Customers weld this piece on top of their own steel pedestals, and a robot arm is then bolted down on it. Positions are from the centre of its top face.

1. The arm's foot is a disc of 148 mm diameter with four ears, which reach 95 mm out on the diagonals. All of it must be supported.
2. Four M8 × 30 bolts on a 170 mm circle, on the diagonals. Their heads bear 18.6 mm above the top face. There is no access from below, and nothing may stick out there.
3. Two 8 × 20 mm dowels at (0, 65) and (0, −65) locate the arm. The foot's holes for them are 9 mm deep.
4. A hard stop can tip or twist the foot with 800 N m.
5. The pedestal's top allows 180 mm square.
6. Indoor use, with some splashes. 2,000 a year.

The pedestal is welded steel, so the plate is S235, which welds without preheating.

A 160 mm square holds the whole foot: the disc leaves 6 mm at each side, and the ears point into the corners.

Thickness comes from the bolts. They reach 30 − 18.6 = 11.4 mm down, so 12 mm gives them 1.4 diameters of thread and hides their ends. Tipping pulls each of the two loaded bolts with 800 / (2 × 0.12) = 3.3 kN, which M8 carries easily. The same 12 mm leaves a flush 20 mm dowel standing 8 mm out, inside its 9 mm hole.

If the bolts slipped, twisting would load each dowel with 800 / 0.13 = 6.2 kN, or 64 MPa on 8 × 12 mm of plate. The dowel holes are reamed to 7.97 mm for a press fit.

A laser cuts the outline with 6 mm corner radii, which needs no tooling. The holes are drilled in a jig, because threads and press fits need truer bores than a laser leaves. Paint keeps off rust, but must be ground away where the plate is welded. The top and bottom edges are not chamfered.

The part in build123d (millimetres):

```python
"""Mounting plate. The top of the pedestal, to which it is welded on site; the pedestal is left out.
The origin is the centre of the underside; the top face, from which the brief measures, is at z = 12."""

from build123d import *

PRESS = 0.015
MOUNT_SIDE = 160
MOUNT_THICKNESS = 12
MOUNT_CORNER = 6
BOLT_CIRCLE = 170
DOWEL_D = 8
DOWEL_R = 65


def mount_sketch():
    with BuildSketch() as sketch:
        RectangleRounded(MOUNT_SIDE, MOUNT_SIDE, MOUNT_CORNER)
    return sketch.sketch


with BuildPart() as part:
    extrude(mount_sketch(), MOUNT_THICKNESS)
    with PolarLocations(BOLT_CIRCLE / 2, 4, 45):
        Hole(4)
    with PolarLocations(DOWEL_R, 2, 90):
        Hole(DOWEL_D / 2 - PRESS)

result = part.part
```
